A small servo motor drives a robot's forearm by a toothed belt that runs well beyond the end of its shaft. Design the driving pulley.

From the motor's face: the shaft is 14 mm across and 30 long, with a 5 mm key from 5 to 27 mm. The belt, HTD 5M and 9 mm wide, has its middle at 72.75 mm. A sealed 6805 bearing (25 x 37 x 7) sits from 57 to 64 mm in a fixed carrier, whose bore round your part is 28 mm. The carrier has a 5 mm access hole at 15 mm, opposite the key.

The driven pulley has 24 teeth, turns 1:1 and stands 40 mm away, adjustable by 0.75 either way. Its 41 mm rim guides the belt's far edge. Motor and pulley are pushed blind into the belt. Peak torque 3.9 N m, 5,700 rpm, dry. 1,200 a year.

The belt runs 43 mm past the shaft's end, so the pulley becomes a long sleeve, 78.5 mm, turned from 6061 with its grooves milled. The bearing sits just behind the rim, 12 mm from the belt's middle. It takes the pull and leaves the motor's shaft about a quarter of it.

There is only one rim, 41 mm across, on the motor's side. Two rims in one plane would need 41 mm between axes that stand 40 apart. Against the mate's toothed face mine still clears by 0.2 mm at the closest setting.

The hub is 24.5 mm across, so the bearing slides over it to its 25 mm seat and a 28 mm shoulder. The first 27.5 mm of bore fit the shaft; beyond that it opens to 20 mm. The wall left there, 2.25 mm, sees under 3 MPa at peak torque.

An M4 set screw opposite the key lines up with the access hole. A 3 mm cone at the front finds the belt.

CAD program (build123d, mm):

```python
"""A4 motor pulley. Height 0 is the belt's middle, 72.75 from the motor's face; z points away from the motor."""

import math
from typing import NamedTuple
from build123d import *

PLAY = 0.02  # comes off a spigot or shaft that slides in
TIGHT = 0.01  # goes onto a journal that a bearing is pressed onto, as here: k6; comes off a bore that one is pressed into: M7
CUP_TIGHT = 0.02  # comes off the seat of a drawn cup needle bearing, which only its fit holds: N6
CORE_DRILL = {3: 2.5, 4: 3.3, 5: 4.2, 6: 5, 8: 6.8, 10: 8.5, 12: 10.2, 16: 14}
KEY = {10: (3, 1.8, 1.4), 14: (5, 3, 2.3), 19: (6, 3.5, 2.8), 20: (3, 1.8, 1.4)}  # DIN 6885 by shaft: width, depth in shaft, in hub; the 20 is hollow
ARM_ROWS = [(-66, 74, 28, 42, -44, (38, -64), -118), (20, 70, 42, 60, -46, (38, -70), -122), (130, 63, 48, 64, -46, (36, -68), -104), (256, 56, 48, 64, -38, (34, -54), -63), (296, 55, 30, 60, -24, (34, -47), -59)]
ARM_REAR = ARM_ROWS[0][0]
MOTOR_PLATE_T = 12
MOTOR_FACE_X = ARM_REAR - MOTOR_PLATE_T
BELT_PITCH = 5
PULLEY_TEETH = 20
A4_TEETH = 24
PULLEY_FACE = 11.5
PULLEY_RIM_T = 1.5
PULLEY_NOSE = 3
PULLEY_RIMS = {PULLEY_TEETH: 36, A4_TEETH: 41}
PITCH_LINE = 0.57
GROOVE_W, GROOVE_DEPTH, TOOTH_TIP_R = 3.2, 2.2, 0.5  # HTD 5M: the round tips clear the roots of the belt's teeth
A6_BELT_X, A5_BELT_X, A4_BELT_X, HUB_START, SHAFT_PULLEY_HUB = -59, -35, -10.25, 3, 9.5
CARRIER_T = 5
CARRIED_SHOULDER = (28, 1.5)
A4_BEARING_X = 12.5
A4_SHAFT_SEAT = 25
A5_SHAFT_D = 20
TAIL_SEAT_L = 7  # the A5 shaft's pulley holds the rear bearing of the A6 shaft
A6_SHAFT_D = 10
BEARINGS = {"6004": (20, 42, 12), "6005": (25, 47, 12), "6008": (40, 68, 15), "6200": (10, 30, 9), "6804": (20, 32, 7), "6805": (25, 37, 7), "6900": (10, 22, 6), "63800": (10, 19, 7),
            "71814": (70, 90, 10), "71816": (80, 100, 10)}
NEEDLES = {"HK1012-RS": (10, 14, 12), "HK2016-2RS": (20, 26, 16)}
HAND_BEARING_Y, HAND_BELT_Y = -59, -72
PX = (1, 0, 0)
PZ = (0, 0, 1)


def frame(origin, z, x=None):
    """A plane at origin whose normal is z."""
    return Plane(origin, x_dir=x or (PZ if abs(Vector(z).X) > 0.5 else PX), z_dir=z)


def corners(points):
    """A closed outline whose points (u, v, size) become chamfers."""
    out = []
    for before, p, after in zip(points[-1:] + points[:-1], points, points[1:] + points[:1]):
        for q in (before, after) if len(p) > 2 else (p,):
            part = p[2] / math.dist(p[:2], q[:2]) if len(p) > 2 else 0
            out.append((p[0] + (q[0] - p[0]) * part, p[1] + (q[1] - p[1]) * part))
    return out


def outline(plane, points, radius=0):
    """A flat face through points, with round corners."""
    face = Face(Wire.make_polygon([(*p, 0) for p in points]))
    return (face.fillet_2d(radius, face.vertices()) if radius else face).moved(plane.location)


def half_section(points):
    """The sketch (radius, height) of a piece that is turned about z."""
    return outline(Plane.XZ, corners(points))


def turned(points, plane=Plane.XY):
    return Solid.revolve(half_section(points), 360, Axis.Z).moved(plane.location)


def block(x, y, z):
    return Solid.make_box(x[1] - x[0], y[1] - y[0], z[1] - z[0], Plane((x[0], y[0], z[0])))


class Holes(NamedTuple):
    """Holes that enter at points along way. thread: its length; sink: counterbore (diameter, depth); lead: chamfer."""
    at: list
    way: tuple
    d: float
    depth: float
    thread: float = 0
    through: bool = False
    sink: tuple = ()
    lead: float = 0
    pitch: float = 0
    flat: bool = False
    reamed: bool = False
    point: float = 140


def drill_size(h):
    return h.d if not h.thread else h.d - h.pitch if h.pitch else CORE_DRILL[h.d]


def sink(*sets):
    """Cuts sets of holes out of the part that is being built."""
    for h in sets:
        r, tip = h.d / 2, drill_size(h) / 2
        mouth = [(h.sink[0] / 2, 0), (h.sink[0] / 2, h.sink[1]), (r, h.sink[1])] if h.sink else [(r + h.lead, 0), (r, h.lead)] if h.lead else [(r, 0)]
        if h.through or h.flat:
            floor = [(r, h.depth), (0, h.depth)]
        else:
            floor = ([(r, h.thread), (tip, h.thread)] if h.thread else []) + [(tip, h.depth), (0, h.depth + tip / math.tan(math.radians(h.point / 2)))]
        tool = turned([(0, 0), *mouth, *floor])
        add([tool.moved(frame(p, h.way).location) for p in h.at], mode=Mode.SUBTRACT)


def cut_keyway(bore, low, high):
    width, _, depth = KEY[bore]
    add(block((0, bore / 2 + depth), (-width / 2, width / 2), (low, high)), mode=Mode.SUBTRACT)


def set_screw_hole(size, hub, bore, z, side=1):
    """Radial, on +x or -x, through one wall of a hub."""
    return Holes([Vector(side * hub / 2, 0, z)], (-side, 0, 0), size, hub / 2 - bore / 4, (hub - bore) / 2, through=True)


WRIST_MOTOR_X = {"a4": MOTOR_FACE_X - CARRIER_T, "a5": MOTOR_FACE_X - CARRIER_T, "a6": MOTOR_FACE_X}  # two of them stand on pulley carriers
RELIEF = 6
PULLEY_LOW = -PULLEY_FACE / 2 - PULLEY_RIM_T
A4_PULLEY_SCREW = 6


def pitch_radius(teeth):
    return BELT_PITCH * teeth / (2 * math.pi)


class Pulley(NamedTuple):
    """HTD 5M, centred on height 0, with its rim below. A mate that faces the other way, or a washer, guides the belt's other edge."""
    bore: float
    hub: float
    below: float  # hub beyond the rim
    screw: float  # from the hub's end to its set screw
    nose: float = 0  # a cone that finds the belt
    teeth: int = PULLEY_TEETH
    relief: tuple = ()  # a wider bore from above: diameter, depth
    carried: bool = False  # it runs in a 6805 bearing just behind its rim, so that its motor's shaft takes little but torque


CARRIED_HUB, CARRIED_JOURNAL = BEARINGS["6805"][0] - 0.5, BEARINGS["6805"][0] + TIGHT
CARRIED_BEARING_Z = PULLEY_LOW - CARRIED_SHOULDER[1] - BEARINGS["6805"][2]
PULLEYS = {
    "a6 motor": Pulley(14, 27, A6_BELT_X + PULLEY_LOW - WRIST_MOTOR_X["a6"] - HUB_START, 4, PULLEY_NOSE),
    "a5 motor": Pulley(14, CARRIED_HUB, A5_BELT_X + PULLEY_LOW - WRIST_MOTOR_X["a5"] - HUB_START, 12, PULLEY_NOSE, PULLEY_TEETH, (14 + RELIEF, 26), True),
    "a4 motor": Pulley(14, CARRIED_HUB, A4_BELT_X + PULLEY_LOW - WRIST_MOTOR_X["a4"] - HUB_START, 12, PULLEY_NOSE, A4_TEETH, (14 + RELIEF, 51), True),
    "a6 shaft": Pulley(A6_SHAFT_D, 22, SHAFT_PULLEY_HUB, 4.5),
    "a5 shaft": Pulley(A5_SHAFT_D - PLAY, 31, SHAFT_PULLEY_HUB, 4.5, relief=(BEARINGS["6900"][1] - 1.5 * TIGHT, TAIL_SEAT_L)),
    "a4 shaft": Pulley(A4_SHAFT_SEAT - PLAY, 32, A4_BEARING_X - A4_BELT_X + PULLEY_LOW, A4_PULLEY_SCREW, 0, A4_TEETH, (NEEDLES["HK2016-2RS"][1] - CUP_TIGHT, NEEDLES["HK2016-2RS"][2] + 0.3)),
    "hand": Pulley(10, 15, HAND_BEARING_Y - HAND_BELT_Y + PULLEY_LOW, 0),
}


def pulley_profile(p):
    face, rim, bore, hub, r = PULLEY_FACE / 2, PULLEY_RIMS[p.teeth] / 2, p.bore / 2, p.hub / 2, pitch_radius(p.teeth) - PITCH_LINE
    top, journal, shoulder, step = face + p.nose, CARRIED_JOURNAL / 2, CARRIED_SHOULDER[0] / 2, PULLEY_LOW - CARRIED_SHOULDER[1]
    inside = [(p.relief[0] / 2, top, *(() if p.carried else (0.3,))), (p.relief[0] / 2, top - p.relief[1]), (bore, top - p.relief[1])] if p.relief else [(bore, top, 0.3)]
    neck = [(hub, CARRIED_BEARING_Z - 1), (journal, CARRIED_BEARING_Z), (journal, step), (shoulder, step), (shoulder, PULLEY_LOW)] if p.carried else [(hub, PULLEY_LOW)]
    return [(bore, PULLEY_LOW - p.below, 0.3), (hub, PULLEY_LOW - p.below, 0.3), *neck, (rim, PULLEY_LOW, 0.3), (rim, -face, 0.3), (r, -face), (r, top, p.nose) if p.nose else (r, top), *inside]


def pulley_screw(p):
    """On the key; in the slim hub of a carried pulley, across from it."""
    return set_screw_hole(4, p.hub, p.bore, PULLEY_LOW - p.below + p.screw, -1 if p.carried else 1)


def pulley_teeth(teeth):
    """Round grooves, the first on +x, between rounded tips."""
    tip = pitch_radius(teeth) - PITCH_LINE
    with BuildSketch() as sketch:
        Circle(tip)
        with PolarLocations(tip - GROOVE_DEPTH + GROOVE_W / 2, teeth):
            Circle(GROOVE_W / 2, mode=Mode.SUBTRACT)
        fillet(sketch.vertices(), TOOTH_TIP_R)
    return sketch.face()


p = PULLEYS["a4 motor"]

teeth = pulley_teeth(p.teeth)
with BuildPart() as pulley:
    revolve(half_section(pulley_profile(p)), Axis.Z)
    with BuildSketch(Plane.XY.offset(-PULLEY_FACE / 2)):
        Circle(pitch_radius(p.teeth))
        add(teeth, mode=Mode.SUBTRACT)
    extrude(amount=PULLEY_FACE + p.nose, mode=Mode.SUBTRACT)
    if round(p.bore) in KEY:
        cut_keyway(round(p.bore), PULLEY_LOW - p.below, PULLEY_FACE / 2 + p.nose)
    if p.screw:
        sink(pulley_screw(p))

result = pulley.part
```
